Between a bearing and a lever on a 15 mm shaft there is a 4 mm space. It holds a wave washer, 28 mm across and 0.7 mm high when fitted against the lever, and this part, which passes the washer's push to the bearing. The bearing is 15 × 28 × 7 mm with its face flush in its housing. Its inner ring is 19 mm across and turns with the shaft, while shield and outer ring stand still. The joint tilts a tennis ball launcher's head, so felt dust settles on it.

The push may reach only the inner ring, yet the wave washer is much wider than that ring. So the spacer has two diameters: an 18 mm nose that bears on the ring, and a 25 mm rim that backs the washer.

The nose is 0.5 mm long. The rim therefore runs 0.5 mm clear of the shield and covers the slit where dust would enter. The whole length is 3.3 mm, the 4 mm space less the fitted washer. A DIN 137 M14 washer doesn't fit there: it is about 1.5 mm thick even when pressed flat, twice the 0.7 mm left for it. The joint's designer is therefore asked for a wave washer of 0.5 mm spring steel, 28 mm across and 1 mm high when free, so that at 0.7 mm it pushes and isn't yet flat. Its bore is to be 15.5 mm, since one of 15 mm would bind on the shaft.

The bore is 15.5 mm, loose on the shaft, so that the spacer slides and the washer's force isn't lost in friction. It is turned, drilled and parted from bright free-cutting steel bar in one set-up, then zinc plated.

The model, in build123d:

```python
"""Pivot spacer. Its nose leads the wave washer's push into the bearing's inner ring; its rim stands just clear of the bearing and keeps felt dust off it."""

from build123d import *

BEARING = (15, 28, 7)
SPACER_NOSE = (18, 0.5)
SPACER_D = 25
SPACER_L = 3.3


def shape(*corners):
    """A face through corners (x, y) or (x, y, radius)."""
    with BuildSketch(mode=Mode.PRIVATE) as sketch:
        Polygon(*(c[:2] for c in corners), align=None)
        for *at, radius in (c for c in corners if len(c) == 3 and c[2]):
            fillet(sketch.vertices().sort_by_distance((*at, 0))[0], radius)
    face = sketch.sketch_local.face()
    return face if face.normal_at().Z > 0 else -face


def turned(*corners):
    """A solid of revolution about z through corners (r, z) or (r, z, radius)."""
    return Solid.revolve(Plane.XZ * shape(*corners), 360, Axis.Z)


(nose_d, nose_l), bore = SPACER_NOSE, BEARING[0] / 2 + 0.25
with BuildPart() as spacer:
    add(turned((bore, 0), (nose_d / 2, 0), (nose_d / 2, nose_l), (SPACER_D / 2, nose_l), (SPACER_D / 2, SPACER_L), (bore, SPACER_L)))

result = spacer.part
```
